Two parallel rods, 90 mm apart, join the hip drive of a child's exoskeleton to its knee drive and set the thigh's length. Design the rod; both are the same. Distances are from its hip end.

The hip drive holds the first 26 mm in a split 12 mm H7 bore. An M4 screw comes in across the rod at 10 mm, to pin it. The knee drive slides along the rest, in 54 mm of split 12 mm H7 bore, with 120 mm of travel. At full length its inner end is level with the rod's end, at 220 mm. An M8 screw in that end acts as the travel stop. A 4.2 mm hole over the sliding bore, on the M4 screw's side and 40 mm from that bore's inner end, shows the setting; it passes over the rod from 60 to 180 mm.

At worst each rod sees 50 N m of sideways bending, the same all along between the bores, with 890 N along it. Used indoors, wiped down, reset daily. We need 240 a year.

Bending decides the material. A 12 mm rod with a 6.5 mm bore has 155 mm³ of section, so 50 N m gives about 320 MPa, and the 890 N adds 11. Quenched and tempered 42CrMo4 yields at twice that.

The bore removes 29% of the weight and only 9% of the stiffness. It also gives the M8 thread its start, 14 mm deep at the knee end. The M4 thread goes right across at 10 mm.

The rod must slide without rattling, so it is 11.96 mm outside, 0.04 mm under the bores. It is turned to 220 mm with 0.5 mm chamfers, then ground.

Twelve ticks, 10 mm apart from 64 to 174 mm, are cut on the M4 screw's side, where the sight hole looks. The rod bends there too: each step can bring the 320 MPa back, which is 160 either side of its mean, and a sharp V 0.2 mm deep in the stretched face can triple that to 480, where the steel stands about 375. So the ticks are round-bottomed, 0.1 mm deep with a 1 mm radius, which raises the 160 only 1.6 times, to about 260, and leaves them 0.9 mm wide to read. None is cut nearer the hip: even at the shortest setting the sight hole stands at 60 mm, so it would notch the rod and show nothing. A thin nickel coat protects the steel from wiping.

The model, in OpenSCAD:

```openscad
// Link rod.

$fn = 96;
eps = 0.01;

LINK_MAX = 390;
SLEEVE_Y = 84;
ROD_D = 12;
ROD_BORE = 6.5;
ROD_PLAY = 0.04;
ROD_ROOT = 86;
ROD_PIN_Y = 96;
// round-bottomed, to spare the stretched face; the first from the hip's axis, which lies ROD_ROOT before the rod's hip end
TICK_PITCH = 10;
TICK_DEPTH = 0.1;
TICK_R = 1;
TICK_FIRST = 150;
TICKS = 12;
ROD_LENGTH = LINK_MAX - ROD_ROOT - SLEEVE_Y;

LEAD_IN = 0.5;
DRILL_POINT = 140;

r = (ROD_D - ROD_PLAY) / 2;
bore = ROD_BORE / 2;

// Diameter of the drill before a tap.
function tap_drill(d, pitch) = round(10 * (d - pitch + 0.01)) / 10;

// A blind tapped hole, down from the origin.
module tapped_hole(d, pitch, depth) {
    core = tap_drill(d, pitch) / 2;
    deep = depth + 3 * pitch;
    point = core / tan(DRILL_POINT / 2);
    rotate_extrude()
        polygon([
            [0, eps], [d / 2, eps], [d / 2, -depth],
            [core, -depth], [core, -deep], [0, -deep - point]
        ]);
}

module tube() {
    rotate_extrude()
        polygon([
            [bore, 0], [r - LEAD_IN, 0], [r, LEAD_IN],
            [r, ROD_LENGTH - LEAD_IN], [r - LEAD_IN, ROD_LENGTH], [bore, ROD_LENGTH]
        ]);
}

module ticks() {
    for (k = [0 : TICKS - 1])
        translate([r - TICK_DEPTH + TICK_R, 0, TICK_FIRST - ROD_ROOT + k * TICK_PITCH])
            rotate([90, 0, 0])
                cylinder(r = TICK_R, h = 2 * r, center = true);
}

difference() {
    tube();
    ticks();
    translate([0, 0, ROD_LENGTH])
        tapped_hole(d = 8, pitch = 1.25, depth = 14);
    translate([0, 0, ROD_PIN_Y - ROD_ROOT])
        rotate([0, 90, 0])
            cylinder(d = 4, h = ROD_D + 2 * eps, center = true);
}
```
